From the front, visitors can see the bare top of the robot's spine in the gap between the notebook's lid and the chest. Please close that view.

Datum: the middle of the chest floor's lower front edge; distances run backward and down. The floor is 8 mm plate with M3 threads 16 mm back, 70 mm to each side. Its vents begin 29 mm back. The chest's side walls are 238 mm apart inside. The open lid stands 6 to 16 mm back, with its top edge 40 mm down and two latch hooks up to 33 mm; it folds forward. A 3 mm cable hangs about 38 mm back. The spine's front face is 155 mm back.

It carries no load but the odd knock. One a year, indoors.

A screen with a fixing flange is enough, so I bend one strip of 1.5 mm 5052-H32 to an L, with a 1.5 mm inside radius, and paint it. This alloy bends well, and one bend needs no tooling of its own.

The flange lies under the chest floor and takes two M3 screws in 3.4 mm holes. It starts 6 mm behind the front edge and runs back to 32 mm, where the screen turns down. There it hangs about 15 mm behind the lid and 4 mm ahead of the cable.

The screen drops 40 mm, level with the lid's top edge, so a level view finds no gap worth seeing between the two. From above, a narrow strip of the spine still shows under it. At 236 mm wide it leaves 1 mm to each side wall. I leave the screen whole. Even a 9 mm hole 10 mm above the lid's top edge and 18 mm from the middle would lie straight ahead of the 50 mm wide spine, which would show through it.

The part in OpenSCAD (millimetres):

```openscad
// Chest apron. Hangs under the chest's floor, and hides the top of the spine.
// x runs forward, y to the robot's left and z up; the middle of the floor's lower front edge is at (102, 0, 0).

$fn = 96;

CLEAR = 3.4;  // M3 screw clearance hole, ISO 273
CHEST_X = [-146, 102];
CHEST_Y = 119;
APRON_X = 70;
APRON_DROP = 40;
APRON_SCREWS = [[86, -70], [86, 70]];
THICKNESS = 1.5;
RADIUS = 1.5;  // inside the bend
eps = 0.01;

// Points of an arc about centre, from angle a to angle b.
function arc(centre, r, a, b, steps = $fn / 4) =
    [for (i = [0 : steps]) let (t = a + (b - a) * i / steps) centre + r * [cos(t), sin(t)]];

// Section of bent sheet: down from the bend at (x, 0), and forward to front.
module strip(x, drop, front, thickness, radius) {
    bend = [x + radius + thickness, -radius - thickness];
    polygon(concat(
        [[x, -drop]],
        arc(bend, radius + thickness, 180, 90),
        [[front, 0], [front, -thickness]],
        arc(bend, radius, 90, 180),
        [[x + thickness, -drop]]
    ));
}

// Holes that enter at points on z = 0 and run down.
module holes(d, points, depth) {
    for (p = points)
        translate([p[0], p[1], -depth - eps])
            cylinder(d = d, h = depth + 2 * eps);
}

difference() {
    rotate([90, 0, 0])
        linear_extrude(height = 2 * (CHEST_Y - 1), center = true)
            strip(APRON_X, APRON_DROP, CHEST_X[1] - 6, THICKNESS, RADIUS);
    holes(CLEAR, APRON_SCREWS, depth = THICKNESS);
}
```
